Between a robot's elbow drive and its wrist we need a link that rolls about its own axis. The two mating faces are 315 mm apart, and both have the same pattern: a centring recess of 80 mm, 4 deep, eight M6 threads on a 100 mm circle, and a 4 mm clocking pin at radius 50, between two threads. Four motor leads and an air line run through the middle and need at least 50 mm of free bore.

A 20 kg load acts 755 mm in front of the elbow-side face. With the wrist's weight that makes 200 N m of bending there, and up to 800 N m in an emergency stop. The drive twists the link with 220 N m. Every kilogram here loads the joints behind, so keep it light. A gauge pin of 4 mm must find the link's zero position near the elbow. 100 a year.

A round tube suits bending from every side, since this link rolls. I turn it from thick 6061-T6 tube, to 86 mm outside and 70 inside between the flanges. Its section modulus is 35,000 mm³, so 800 N m gives 23 MPa. Stiffness counts for more: under 200 N m the tube's own bend lets the load sink by about 0.3 mm.

The outside diameter also has to let the screws in. An M6 head is 10 mm across and reaches in to radius 45 on the 100 mm circle, and the tube with its corner stays within 44. The flanges are 114 mm across and 10 thick.

Each end has an 80 mm spigot, 3 mm long, which can't bottom in the 4 mm recess. Both are turned in one chucking, so they run true to each other and the wrist doesn't wobble as the link rolls. Screw and pin holes are drilled in a jig, with a 4 mm gauge hole in the side near the elbow.

CAD program (build123d, mm):

```python
"""Forearm. The origin lies midway between the two mating faces, and z points to the wrist."""

import math
from typing import NamedTuple
from build123d import *

X, Y, Z = Vector(1, 0, 0), Vector(0, 1, 0), Vector(0, 0, 1)
PITCH = {3: 0.5, 4: 0.7, 5: 0.8, 6: 1, 8: 1.25, 10: 1.5, 12: 1.75, 16: 2, 20: 2.5, 36: 1.5}  # ISO 261 coarse; M36 is fine
CLEARANCE = {3: 3.4, 4: 4.5, 5: 5.5, 6: 6.6, 8: 9, 10: 11, 12: 13.5, 16: 17.5, 20: 22}  # ISO 273 medium
COUNTERBORE = {4: 8, 5: 10, 6: 11, 8: 15, 10: 18, 12: 20, 16: 34}
DRILL_POINT = 140
LEAD_IN = 0.5
WRIST_DOWEL = (4, 8)
FOREARM = 765
J4_FACE = 200
WRIST_REAR = 250
FOREARM_L, FOREARM_D, FOREARM_BORE, FOREARM_FLANGE, FOREARM_LIP, FOREARM_SPIGOT = FOREARM - WRIST_REAR - J4_FACE, 86, 70, 114, 10, 80
ZERO_PIN = 4


class Reducer(NamedTuple):
    """A joint's reducer with its output bearing; the output face is z = 0 and the motor lies above it."""
    axis: str
    kind: str
    ratio: float
    output: float
    pilot: float
    flange: float
    tail: float
    levels: tuple  # nose, flange from, flange to, pilot's end, tail's end
    bore: float
    input: float
    case_bolts: tuple  # thread, count, circle
    output_bolts: tuple  # thread, count, circle, depth
    dowel: tuple  # in the output: size, and place along x
    grams: float


WAVE_4 = Reducer("J4", "sealed hollow strain wave reducer size 32", 50, 112, 120, 142, 96, (3, 20, 35, 43, 48), 36, 64, (5, 12, 132), (6, 8, 100, 12), (WRIST_DOWEL, 50), 3100)


class Holes(NamedTuple):
    """Like holes, by their mouths; out points out of the metal."""
    kind: str
    d: float
    depth: float
    out: Vector
    at: list
    through: bool = True
    sunk: float = 0
    sunk_d: float = 0


class Seat(NamedTuple):
    """A machined round seat, by the middle of its floor; open_d is what the casting leaves free."""
    out: Vector
    at: tuple
    d: float
    depth: float
    open_d: float = 0
    fit: bool = False


class Flat(NamedTuple):
    """A machined face, by its middle; with a corner radius it is a pocket."""
    out: Vector
    at: tuple
    w: float
    h: float
    depth: float
    r: float = 0


def facing(out, at=(0, 0, 0)):
    return Plane(at, x_dir=Y if out.X else X, z_dir=out)


def ring(out, at, circle, count, skip=()):
    """Points of a bolt circle that straddle its axes."""
    return [facing(out, at).from_local_coords(polar(circle / 2, 360 * (k + 0.5) / count)) for k in range(count) if k not in skip]


def polar(r, angle):
    return r * math.cos(math.radians(angle)), r * math.sin(math.radians(angle))


def plain(d, depth, out, at, through=True, kind="plain"):
    return Holes(kind, d, depth, out, [Vector(p) for p in at], through)


def reamed(d, depth, out, at, through=True):
    return plain(d, depth, out, at, through, "ream")


def clear(m, depth, out, at, sunk=0):
    return plain(CLEARANCE[m], depth, out, at)._replace(sunk=sunk, sunk_d=COUNTERBORE[m] if sunk else 0)


def drilled(holes):
    """Diameter and depth of the drill that opens these holes."""
    if holes.kind == "tap":
        return round(holes.d - PITCH[holes.d] + 0.01, 1), holes.depth + (0 if holes.through else 2 * PITCH[holes.d])
    if holes.kind == "ream":
        return holes.d - 0.2, holes.depth + (0 if holes.through else 0.5)
    return holes.d, holes.depth


def output_holes(unit, out, at, depth, sunk=0):
    m, count, circle, _ = unit.output_bolts
    return clear(m, depth, out, ring(out, at, circle, count), sunk)


def dowel_hole(unit, out, at):
    """Clocks a link on a reducer's output"""
    (d, length), x = unit.dowel
    return reamed(d, length / 2, out, [facing(out, at).from_local_coords((x, 0))], False)


def zero_hole(out, at, depth=6, through=False):
    """The elbow has one too; the pins of the setting gauge enter both only at zero"""
    return reamed(ZERO_PIN, depth, out, [at], through)


def oblong(w, h, radius=0, at=(0, 0)):
    with BuildSketch() as sketch, Locations(at):
        RectangleRounded(w, h, radius) if radius else Rectangle(w, h)
    return sketch.sketch


def pad(sketch, out, at, amount, taper=0, mode=Mode.ADD):
    extrude(facing(out, at) * sketch, amount, dir=out, taper=taper, mode=mode)


def revolved(profile):
    points = [p for k, p in enumerate(profile) if p != profile[k - 1]]
    return Solid.revolve(Face(Wire.make_polygon([(r, 0, z) for r, z in points])), 360, Axis.Z)


def turned(profile, out=Z, at=(0, 0, 0), mode=Mode.ADD):
    """Revolves a profile of (radius, height)."""
    add(facing(out, at) * revolved(profile), mode=mode)


def machine(*features):
    """Cuts holes, seats and faces."""
    for f in features:
        if isinstance(f, Flat):
            pad(oblong(f.w, f.h, f.r), f.out, f.at, f.depth, mode=Mode.SUBTRACT)
        elif isinstance(f, Seat):
            r, lead = f.d / 2, LEAD_IN * f.fit
            turned([(0, 0), (r, 0), (r, f.depth - lead), (r + lead, f.depth), (0, f.depth)], f.out, f.at, Mode.SUBTRACT)
        else:
            (core, deep), r = drilled(f), f.d / 2
            mouth = [(f.sunk_d / 2, 0), (f.sunk_d / 2, -f.sunk), (r, -f.sunk)] if f.sunk else [(r, 0)]
            point = core / 2 / math.tan(math.radians(DRILL_POINT / 2))
            end = [(0, -f.depth)] if f.through else [(core / 2, -f.depth), (core / 2, -deep), (0, -deep - point)]
            hole = revolved([(0, 0), *mouth, (r, -f.depth), *end])
            add([facing(f.out, p) * hole for p in f.at], mode=Mode.SUBTRACT)


FOREARM_HOLES = [output_holes(WAVE_4, Z * -end, (0, 0, end * (FOREARM_L / 2 - FOREARM_LIP)), FOREARM_LIP) for end in (-1, 1)]
FOREARM_DOWELS = [dowel_hole(WAVE_4, Z * end, Z * end * FOREARM_L / 2) for end in (-1, 1)]
FOREARM_ZERO = zero_hole(X, (FOREARM_D / 2, 0, FOREARM_LIP + 15 - FOREARM_L / 2), 5)
FOREARM_END = [(FOREARM_SPIGOT / 2 - 0.02 - LEAD_IN, 3), (FOREARM_SPIGOT / 2 - 0.02, 3 - LEAD_IN), (FOREARM_SPIGOT / 2 - 0.02, 0), (FOREARM_FLANGE / 2 - 1, 0), (FOREARM_FLANGE / 2, -1)]

half = [(r, z + FOREARM_L / 2) for r, z in [(FOREARM_BORE / 2, 3), *FOREARM_END, (FOREARM_FLANGE / 2, -FOREARM_LIP), (FOREARM_D / 2 + 1, -FOREARM_LIP), (FOREARM_D / 2, -FOREARM_LIP - 1)]]
with BuildPart() as forearm:
    turned([*half, *((r, -z) for r, z in half[::-1])])
    machine(*FOREARM_HOLES, *FOREARM_DOWELS, FOREARM_ZERO)

result = forearm.part
```
